In a valve drive, a sliding clutch joins the output shaft either to the worm wheel below or to the hand sleeve above, never to both. It carries 200 N·m, and the dogs meet with a blow. Heights are from the top of the wheel's hub, where the clutch rests.

The wheel's hub is 58 mm inside and 72 mm outside, with a slot across it 7 mm deep, cut 20.3 mm wide at 10° to either side of its middle line, so that the dogs turn 10° free each way before they strike. The sleeve's end, at 32.5 mm, is 62 mm inside and 72 mm outside, with a like slot 6 mm deep. The clutch lifts 12 mm.

The shaft has 48 involute splines, module 1, 50 mm outside, from 7.5 to 56.5 mm. Below them a 52 mm journal ends at −3.5 mm, and a snap ring, 55.4 mm across, at −5.7 mm. Two 8 mm fork pins, tips 66 mm apart, lift the clutch from 11.5 mm. A return spring, 60 mm outside and 36 mm long as fitted, bears against 56.5 mm.

It runs in oil. Make 300 a year.

The clutch must slide under a fork, take blows on its dogs and never engage both sides. It is turned from 42CrMo4, with milled dogs and wire-cut splines, then nitrided for wear.

Each end has two dogs, 20 mm wide and 5.5 mm high. Of the 12 mm lift, 5.5 mm frees the wheel and 5.5 mm engages the sleeve, so 1 mm of neutral lies between. Longer lower dogs would soon touch the snap ring, 0.2 mm beneath them. They are bored 53 mm to clear the journal.

The upper dogs are narrower, bored 62 mm so that the spring can sit between them, 20.5 mm up. They touch over about 5 × 5 mm at 32 mm radius: 200 / (2 × 0.032) = 3.1 kN each, or 125 MPa.

The body is 20.5 mm long, and 13 mm of it engage the splines when down. A groove 8.4 mm wide, with a 65.6 mm root, leaves the fork pins 0.2 mm at each tip.

CAD program (CadQuery, mm):

```python
"""Clutch."""

from math import cos, radians, sin
import cadquery as cq

DOG_W = 20
CLUTCH_DOG_H = 5.5
SHAFT_D = 52
SPLINES = 48
CLUTCH_D = 72
CLUTCH_Z = 17.5
CLUTCH_H = 20.5
SPRING_D = 60
FORK_Z = 29
FORK_W = 102
FORK_PIN_L = 18
FORK_PLAY = 0.2


def polar(r, angle):
    return r * cos(radians(angle)), r * sin(radians(angle))


def plain(d, start, end):
    return [(d, start), (d, end)]


def eased(d, start, end, edge=0.5):
    """A chamfered length of shaft; with a negative edge, of bore."""
    return [(d - 2 * edge, start), (d, start + abs(edge)), (d, end - abs(edge)), (d - 2 * edge, end)]


# Both profiles rise, as (diameter, height)
OUTSIDE = eased(CLUTCH_D, -CLUTCH_DOG_H, CLUTCH_H + CLUTCH_DOG_H)
INSIDE = (plain(SHAFT_D + 1, -CLUTCH_DOG_H, 0)
          + eased(SPLINES - 2.2, 0, CLUTCH_H, -0.5)
          + plain(SPRING_D + 2, CLUTCH_H, CLUTCH_H + CLUTCH_DOG_H))
GROOVE_D = FORK_W - 2 * (FORK_PIN_L + FORK_PLAY)
GROOVE_Z = FORK_Z - CLUTCH_Z - 0.2
GROOVE_W = 8.4
GROOVE = [
    (CLUTCH_D, GROOVE_Z - GROOVE_W / 2),
    (GROOVE_D, GROOVE_Z - GROOVE_W / 2),
    (GROOVE_D, GROOVE_Z + GROOVE_W / 2),
    (CLUTCH_D, GROOVE_Z + GROOVE_W / 2),
]
OUTLINE = OUTSIDE[:2] + GROOVE + OUTSIDE[2:] + INSIDE[::-1]
SPLINE_BORE = [
    polar(SPLINES / 2 + rise, 360 * (k + part) / SPLINES)
    for k in range(SPLINES)
    for rise, part in ((-1, -0.37), (1.2, -0.12), (1.2, 0.12), (-1, 0.37))
]

clutch = (
    cq.Workplane("XZ")
    .polyline([(d / 2, z) for d, z in OUTLINE])
    .close()
    .revolve(360, (0, 0, 0), (0, 1, 0))
)

# Dogs at both ends
for z in (-CLUTCH_DOG_H, CLUTCH_H):
    flats = (
        cq.Workplane("XY", origin=(0, 0, z))
        .rarray(1, DOG_W + 60, 1, 2)
        .rect(120, 60)
        .extrude(CLUTCH_DOG_H)
    )
    clutch = clutch.cut(flats)

# Splined bore
clutch = clutch.cut(cq.Workplane("XY").polyline(SPLINE_BORE).close().extrude(CLUTCH_H))

result = clutch
```
